This is the face of a 1U, 19-inch patch panel, and it carries everything behind it. Datum: centre of the front face; x across, y back, z up.

- Rack: 482.6 mm wide, at most 44.45 mm high, M6 holes 465.1 x 31.75 mm apart. Behind the ears it passes a 450 mm opening.
- Six jack blocks reach the front face through it. Each nose is 127.2 x 13 mm, centred at x = 0 and ±142.4, z = ±10. Shoulders 0.9 mm higher than the noses bear on the rear face.
- Jack bodies behind reach z = 18.5.
- A steel base joins it for good: two feet on the rear face at x = ±206.8 to 218.8, z = -17.8 to 19.2, and a front edge with its underside at z = -20.3, from y = 2.5. A 3 mm stud under that edge, at x = 0, y = 6.5, locates the two.
- Loads: 100 N down at y = 54 and 50 N down at y = 100.
- Dry indoor use; 20,000 a year.

Six windows leave little metal: 6.4 mm between the rows and about 5 mm below the lower one. A flat 5 x 1.5 mm strip has only 1.4 mm⁴ against bending backwards. A flange 10 mm deep along top and bottom adds 125 mm⁴ or more at each edge, so I fold both from the same sheet. The bottom flange also gives the base a seat to weld to, with an open notch 3.1 mm wide for its locating stud.

The material is DC01 steel, 1.5 mm, which stamps, folds and welds well. At this volume it comes from a progressive die and is powder coated after welding. The flanges are 438 mm wide, and relief slots at their ends keep the bends from tearing into the ears.

Windows are 127.8 x 13.6 mm, 0.3 mm clear all round, so the shoulders still overlap the upper edge by about 0.6 mm. Their lower edges stay 2.7 mm clear of the bend. The rack holes are 11 x 7 mm slots, to take up spread in the rails.

The model, in FreeCAD:

```python
"""Front plate. z = 0 is its bottom edge, 21.825 mm below the brief's datum; x and y are the brief's."""

import FreeCAD as App
import Part
from FreeCAD import Vector

PANEL_W = 482.6
PANEL_H = 43.65
RACK_X, RACK_Z, RACK_SLOT = 465.1, 31.75, (11, 7)
PLATE_T, PLATE_R, EAR_R = 1.5, 0.8, 1.5
FLANGE_W, FLANGE_D = 438, 10
RELIEF_W, RELIEF_D = 1.5, 3.2
BLOCK_PITCH, TIER_PITCH, PORT_PITCH, PORTS = 142.4, 20, 15.9, 8
WINDOW_GAP, WINDOW_R = 0.3, 0.3
STUB_D = 3
STUB_Y = 6.5
BLOCK_W, NOSE_H = PORTS * PORT_PITCH, 13
PLAY = 0.1
CORNER_R = 1

X, Y, Z = Vector(1, 0, 0), Vector(0, 1, 0), Vector(0, 0, 1)


def row(count, pitch):
    return [(i - (count - 1) / 2) * pitch for i in range(count)]


def edges_along(shape, axis):
    return [
        e
        for e in shape.Edges
        if isinstance(e.Curve, Part.Line) and abs(e.Curve.Direction.dot(axis)) > 0.999
    ]


def slot(centre, length, width, along, normal):
    """Slot of the given overall length, one plate thickness deep along the normal."""
    tip = along * (width / 2)
    side = normal.cross(along) * (width / 2)
    start = centre - along * ((length - width) / 2)
    end = centre + along * ((length - width) / 2)
    outline = [
        Part.LineSegment(start - side, end - side),
        Part.Arc(end - side, end + tip, end + side),
        Part.LineSegment(end + side, start + side),
        Part.Arc(start + side, start - tip, start - side),
    ]
    wire = Part.Wire([curve.toShape() for curve in outline])
    return Part.Face(wire).extrude(normal * PLATE_T)


BLOCK_X = row(3, BLOCK_PITCH)
WINDOW = (BLOCK_W + 2 * WINDOW_GAP, NOSE_H + 2 * WINDOW_GAP)
TIER_Z = [(PANEL_H - NOSE_H) / 2 + z for z in row(2, TIER_PITCH)]  # lower edges of the jack noses

# bent channel: web and two flanges
inside = Part.makeBox(
    FLANGE_W, FLANGE_D, PANEL_H - 2 * PLATE_T, Vector(-FLANGE_W / 2, PLATE_T, PLATE_T)
)
inside = inside.makeFillet(
    PLATE_R, [e for e in edges_along(inside, X) if e.CenterOfMass.y < PLATE_T + 0.01]
)
channel = Part.makeBox(FLANGE_W, FLANGE_D, PANEL_H, Vector(-FLANGE_W / 2, 0, 0))
channel = channel.makeFillet(
    PLATE_R + PLATE_T, [e for e in edges_along(channel, X) if e.CenterOfMass.y < 0.01]
)
channel = channel.cut(inside)

# flat panel with ears, relieved at the bends
flange_gaps = [
    Part.makeBox(FLANGE_W, PLATE_T, 2 * RELIEF_D, Vector(-FLANGE_W / 2, 0, z - RELIEF_D))
    for z in (0, PANEL_H)
]
reliefs = [
    slot(Vector(x, 0, z), 2 * RELIEF_D, RELIEF_W, Z, Y)
    for x in row(2, FLANGE_W + RELIEF_W)
    for z in (0, PANEL_H)
]
plate = Part.makeBox(PANEL_W, PLATE_T, PANEL_H, Vector(-PANEL_W / 2, 0, 0))
plate = plate.makeFillet(EAR_R, edges_along(plate, Y))
for tool in flange_gaps + reliefs:
    plate = plate.cut(tool)
plate = plate.fuse(channel).removeSplitter()

# free corners of the flanges
plate = plate.makeFillet(
    CORNER_R, [e for e in edges_along(plate, Z) if e.CenterOfMass.y > FLANGE_D - 0.01]
)

# stub notch in the lower flange
notch = slot(
    Vector(0, FLANGE_D, 0), 2 * (FLANGE_D - STUB_Y) + STUB_D + PLAY, STUB_D + PLAY, Y, Z
)

# port windows and rack slots
windows = []
for x in BLOCK_X:
    for z in TIER_Z:
        window = Part.makeBox(
            WINDOW[0], PLATE_T, WINDOW[1], Vector(x - WINDOW[0] / 2, 0, z - WINDOW_GAP)
        )
        windows.append(window.makeFillet(WINDOW_R, edges_along(window, Y)))
rack_slots = [
    slot(Vector(x, 0, PANEL_H / 2 + z), *RACK_SLOT, X, Y)
    for x in row(2, RACK_X)
    for z in row(2, RACK_Z)
]

result = plate
for tool in [notch] + windows + rack_slots:
    result = result.cut(tool)
result = result.removeSplitter()
Part.show(result)
```
